- Job: disposable tip that carries 300 µL on a liquid handling robot and acts as its level-sensing electrode, 30 kΩ at most from top to nose.
- Nose at 0, top face at 55 mm.
- Mandrel: steel cone, Ø6.0 at its end, widening 0.1 mm on the diameter per mm. It enters from the top with 30 N, force-controlled, up to 0.3 mm off centre. Airtight.
- Ejector sleeve: Ø6.7 bore, pushes the top face with up to 30 N.
- Rack: the tip hangs in a Ø6.7 hole at 9 mm pitch, which takes the 30 N.
- Well: Ø6.4, 11 mm deep, 1 mm clear all round.
- Liquid stays 10 mm below the mandrel; water flows at 50 µL/s.
- A later version adds a porous plug, 8 mm long, which must not slide down.
- Side push at the nose: 2 N.
- 4 to 40 °C, water and ethanol.
- 20 million a year.

The wall has to conduct, so I mould the tip in one piece from PP ESD, with 0.7 mm of wall in barrel and cone. The nose thins over 2.8 mm, to 0.45 mm round a Ø0.3 orifice.

A slim cone, Ø1.2 to Ø5.5 in 22 mm, clears the well. The wider barrel above it keeps 300 µL down to 36 mm.

The push is controlled by force, so the socket wedges on the mandrel's own 1:10 taper and a bore off size only changes the depth. Two 0.6 mm bands, at 3 mm pitch, do the work: the lower seals, and both keep the tip straight. A Ø6.7 lead-in catches the off-centre mandrel, and the flat rim outside it takes the sleeve.

The Ø7.8 collar stretches as the spring, and its shoulder hangs in the rack. Two 0.08 mm rings inside the barrel stop the plug and still strip off the core pin. Everything else in the bore widens towards the rim.

The model, in FreeCAD:

```python
"""Tip."""

import FreeCAD as App
import Part
from FreeCAD import Vector
from math import radians, sin, tan

TAPER = 0.1  # of mandrel and socket, on the diameter
LENGTH = 55
COLLAR_D = 7.8
COLLAR_H = 6
COLLAR_DRAFT = 0.5
BARREL_D = 6.4
KNEE_D = 5.5
KNEE_Z = 22
KNEE_R = 20
NOSE_D = 1.2  # 0.9 leaves too thin a wall round the orifice for the conductive compound
WALL = 0.7  # the least for the conductive compound
NOSE_LENGTH = 2.8  # gives the passage behind the orifice half a degree of draft
ORIFICE_D = 0.3
RING_DEPTHS = (15.8, 17.2)  # two rings, which stop the plug of the filtered version
RING_H = 0.08
RING_R = 0.6
SOCKET_D = 6.4  # the taper, carried on to the rim; held to ±0.05
SOCKET_DEPTH = COLLAR_H - WALL  # the ledge stops only a mandrel that is overdriven
LEAD_IN_D = 6.7
LEAD_IN_DEPTH = 0.5
BAND_W = 0.6
BAND_PITCH = 3
BAND_EDGE_R = 0.5
RAMP_LENGTH = 0.5  # leads the mandrel's end onto the lower band
SHOULDER_Z = LENGTH - COLLAR_H
SHOULDER_D = COLLAR_D - 2 * COLLAR_H * tan(radians(COLLAR_DRAFT))
LEDGE_Z = LENGTH - SOCKET_DEPTH
BARREL_SLOPE = (BARREL_D - KNEE_D) / 2 / (SHOULDER_Z - KNEE_Z)
CONE_SLOPE = (KNEE_D - NOSE_D) / 2 / KNEE_Z
GUIDE_Z = LENGTH - LEAD_IN_DEPTH
SEAL_Z = GUIDE_Z - BAND_PITCH


def bore_radius(z):
    """The inside radius of barrel or cone at height z."""
    return KNEE_D / 2 - WALL + (z - KNEE_Z) * (BARREL_SLOPE if z > KNEE_Z else CONE_SLOPE)


def band(top, relief_end):
    """Corners of a band on the taper and of the relief under it, which runs parallel to the collar."""
    radius = (SOCKET_D - (LENGTH - top) * TAPER) / 2
    foot_radius, foot = radius - BAND_W * TAPER / 2, top - BAND_W
    relief_radius = foot_radius - (foot - relief_end) * tan(radians(COLLAR_DRAFT))
    return [(relief_radius, relief_end), (foot_radius, foot), (radius, top)]


def turned(corners, fillets):
    """Solid of revolution from (radius, z) corners; fillets maps corners to their fillet radii."""
    points = [Vector(x, 0, z) for x, z in corners]
    edges = []
    end = points[0]
    for corner, point, after in zip(corners[1:], points[1:], points[2:] + points[:1]):
        if corner in fillets:
            r = fillets[corner]
            back = (end - point).normalize()
            on = (after - point).normalize()
            half = back.getAngle(on) / 2
            first = point + back * (r / tan(half))
            middle = point + (back + on).normalize() * (r / sin(half) - r)
            last = point + on * (r / tan(half))
            edges += [Part.LineSegment(end, first), Part.Arc(first, middle, last)]
            end = last
        else:
            edges.append(Part.LineSegment(end, point))
            end = point
    edges.append(Part.LineSegment(end, points[0]))
    face = Part.Face(Part.Wire([edge.toShape() for edge in edges]))
    return face.revolve(Vector(0, 0, 0), Vector(0, 0, 1), 360)


# Cone, barrel and collar
knee = (KNEE_D / 2, KNEE_Z)
outside = turned(
    [
        (0, 0),
        (NOSE_D / 2, 0),
        knee,
        (BARREL_D / 2, SHOULDER_Z),
        (SHOULDER_D / 2, SHOULDER_Z),
        (COLLAR_D / 2, LENGTH),
        (0, LENGTH),
    ],
    {knee: KNEE_R},
)

# Orifice, nose passage, bore, ledge, sealing band, guide band and lead-in
seal, guide = band(SEAL_Z, LEDGE_Z), band(GUIDE_Z, SEAL_Z + RAMP_LENGTH)
bore_knee = (bore_radius(KNEE_Z), KNEE_Z)
bore = turned(
    [
        (0, 0),
        (ORIFICE_D / 2, 0),
        (bore_radius(NOSE_LENGTH), NOSE_LENGTH),
        bore_knee,
        (bore_radius(LEDGE_Z), LEDGE_Z),
        *seal,
        *guide,
        (LEAD_IN_D / 2, LENGTH),
        (0, LENGTH),
    ],
    {bore_knee: KNEE_R - WALL, seal[-1]: BAND_EDGE_R, guide[-1]: BAND_EDGE_R},
)

# Filter rings
for z in (LENGTH - depth for depth in RING_DEPTHS):
    bore = bore.cut(Part.makeTorus(bore_radius(z) - RING_H + RING_R, RING_R, Vector(0, 0, z)))

result = outside.cut(bore)
Part.show(result)
```
